A coolant coupling's socket has a central valve stem that must be held firmly while the full flow passes around its foot. This piece holds it. The datum is the rear end face of the socket body, which has a 16 mm bore.

- The stem's 5 mm boss seats 6.5 ahead of the datum. Its M3 × 0.5 foot has a relief over the first 1.1 mm and ends 0.7 behind the datum.
- A spring, 13.8 mm outside and 11.4 inside, pushes back with up to 42 N on a seat 2 ahead. A sliding sleeve, 15.9 outside and 14.3 inside, stops on the same plane.
- An adapter's floor lies 0.9 behind, with a 9 mm port in its middle. The piece is trapped there but may not clamp; it enters through an M20 × 0.75 thread.
- The stem pulls forwards with 232 N.
- At least 50 mm² open to 25% glycol.
- 20,000 a year.

I need a hub, a rim and as little as possible between them. It is turned from stainless 304, tapped, milled and passivated.

The rim is a 15.9 mm spigot that centres in the bore and seats the spring. An 18.4 mm flange behind it bears on the body's end. The flange is 0.7 mm thick in the 0.9 mm gap, so 0.2 mm of end play remains and nothing clamps.

Four windows between 5.2 and 11.4 mm diameter leave webs 1.1 mm wide and about 61 mm² of passage. Their 1.3 mm corners suit a 2.5 mm cutter. The hub widens as a cone to 11 mm, which centres the spring and deepens the webs towards the hub. At their shallowest, about 1.7 mm, the mean shear is 232 / (4 × 1.1 × 1.7) = 31 MPa.

Behind the windows, a 12 mm hollow with a drill-point floor gathers the flow towards the port. The stem's thread engages 2.7 mm.

CAD program (CadQuery, mm):

```python
"""Stem support.

The hub's front face is at z = 0 and the rear lies toward -z; the datum, the socket body's rear end face, is at z = -6.5.
"""

from math import radians, tan
import cadquery as cq

PLAY = 0.1  # comes off the spigot; with the bore to H8 and the spigot to h8 the fit has 0.1 to 0.15
EDGE = 0.3  # chamfer that a hand meets
BREAK = 0.15  # chamfer on an edge that stays crisp
DRILL_CONE = 59  # half angle of a drill's point
SEAL_BORE = 16
NOSE_D = SEAL_BORE - PLAY
SUPPORT_D, SUPPORT_FLANGE_L = 18.4, 0.7  # trapped with end play, so that the body's shoulder always seats
HUB_D, HUB_L, SPIGOT_L = 5, 4.5, 2
HUB_FOOT_D = 11  # the hub's cone stiffens the webs and centres the spring
SUPPORT_L = HUB_L + SPIGOT_L + SUPPORT_FLANGE_L
PLENUM_D, PLENUM_AT = 12, HUB_L + SPIGOT_L  # ends in a drill's point, and gathers the flow windows into the port bore
FLOW_INNER_D, FLOW_OUTER_D, FLOW_CORNER_R = 5.2, 11.4, 1.3  # flow windows; a pin spanner holds the support by them
WEB_W, WEBS = 1.1, 4
FOOT_D = 3


def rise(d1, d2, angle):
    """Length of a cone between two diameters, at an angle to the axis."""
    return abs(d2 - d1) / 2 / tan(radians(angle))


SUPPORT_OUTSIDE = [
    (HUB_D, 0), (HUB_FOOT_D, HUB_L), (NOSE_D - 2 * EDGE, HUB_L), (NOSE_D, HUB_L + EDGE), (NOSE_D, PLENUM_AT), (SUPPORT_D, PLENUM_AT),
    (SUPPORT_D, SUPPORT_L - BREAK), (SUPPORT_D - 2 * BREAK, SUPPORT_L)]
HUB_END = PLENUM_AT - rise(FOOT_D, PLENUM_D, DRILL_CONE)
SUPPORT_BORE = [(FOOT_D, 0), (FOOT_D, HUB_END), (PLENUM_D, PLENUM_AT), (PLENUM_D, SUPPORT_L)]


def section(contour):
    """The half section between a contour and the axis."""
    corners = [(0, contour[0][1]), *contour, (0, contour[-1][1])]
    return cq.Workplane("XZ").polyline([(d / 2, -depth) for d, depth in corners]).close()


windows = (
    cq.Sketch()
    .circle(FLOW_OUTER_D / 2)
    .circle(FLOW_INNER_D / 2, mode="s")
    .parray(FLOW_OUTER_D / 2, 0, 360, WEBS)
    .rect(FLOW_OUTER_D, WEB_W, mode="s")
    .reset()
    .vertices()
    .fillet(FLOW_CORNER_R)
    .reset()
)

support = (
    section(SUPPORT_OUTSIDE).revolve(360, (0, 0), (0, 1))
    .cut(section(SUPPORT_BORE).revolve(360, (0, 0), (0, 1)))
    .cut(cq.Workplane("XY").placeSketch(windows).extrude(-SUPPORT_L))
)

result = support
```
